In a high-pressure rotary valve this ring spaces the stator head from the body and keeps leaking solvent away from the bearing. Measured from the body's face, the stator's face is at 8 mm; both parts are Ø40. Between them turns a Ø20 shaft head, up to 4 mm, and then an Ø18 rotor. An O-ring 20 × 2.5 mm on the shaft head must seal against this part, next to the body. Three M4 screws pass at 0, 120 and 240° and two Ø3 pins at 60 and 180°, all on a 16.25 mm radius. Springs press the rotor on the stator with 2.7 kN and change by 225 N for 0.1 mm. Any leak at the rotor must drip out at 270°, which is down. Yearly need is 1,500.

Its length sets the springs: 0.05 mm too long or short shifts the seal's force by about 110 N. So the ring is turned from 303 stainless with its faces true to the bore, and faced to 8 mm. At the body's end it is bored 24.3 mm for a length of 3.4 mm. Round the Ø20 shaft head that leaves 2.15 mm for a 2.5 mm cord, a squeeze of 14 %, with room for it to spread. Beyond, the bore is 20.6 mm, so the head turns with 0.3 mm clear and a shoulder keeps the O-ring in. A 2 mm hole at 6 mm height leads down and out from the rotor's side of the seal. The screws pass 4.5 mm holes, while the pins fit 3.03 mm ones and do the locating.

CAD program (FreeCAD, mm):

```python
"""Stator ring."""

import math
import FreeCAD as App
import Part
from FreeCAD import Vector

CLEAR_M4 = 4.5


def polar(radius, angle):
    return Vector(radius * math.cos(math.radians(angle)), radius * math.sin(math.radians(angle)), 0)


VALVE_D = 40
RING_Z = 27
STATOR_Z = 35
SHAFT_HEAD = 20
GLAND_D = 24.3
GLAND_L = 3.4
STATOR_SCREWS = [polar(16.25, angle) for angle in (0, 120, 240)]
STATOR_PINS = [polar(16.25, angle) for angle in (60, 180)]
STATOR_PIN = 3

RING_L = STATOR_Z - RING_Z
WEEP_HOLE, WEEP_D = Vector(0, -VALVE_D / 2, RING_L - 2), 2  # a leak at the rotor drips out at the bottom

spacer = Part.makeCylinder(VALVE_D / 2, RING_L)
spacer = spacer.cut(Part.makeCylinder((SHAFT_HEAD + 0.6) / 2, RING_L))
spacer = spacer.cut(Part.makeCylinder(GLAND_D / 2, GLAND_L))

for point in STATOR_SCREWS:
    spacer = spacer.cut(Part.makeCylinder(CLEAR_M4 / 2, RING_L, point))
for point in STATOR_PINS:
    spacer = spacer.cut(Part.makeCylinder((STATOR_PIN + 0.03) / 2, RING_L, point))

spacer = spacer.cut(Part.makeCylinder(WEEP_D / 2, VALVE_D / 4 + 1.5, WEEP_HOLE - Vector(0, 0.5, 0), Vector(0, 1, 0)))

result = spacer
Part.show(result)
```
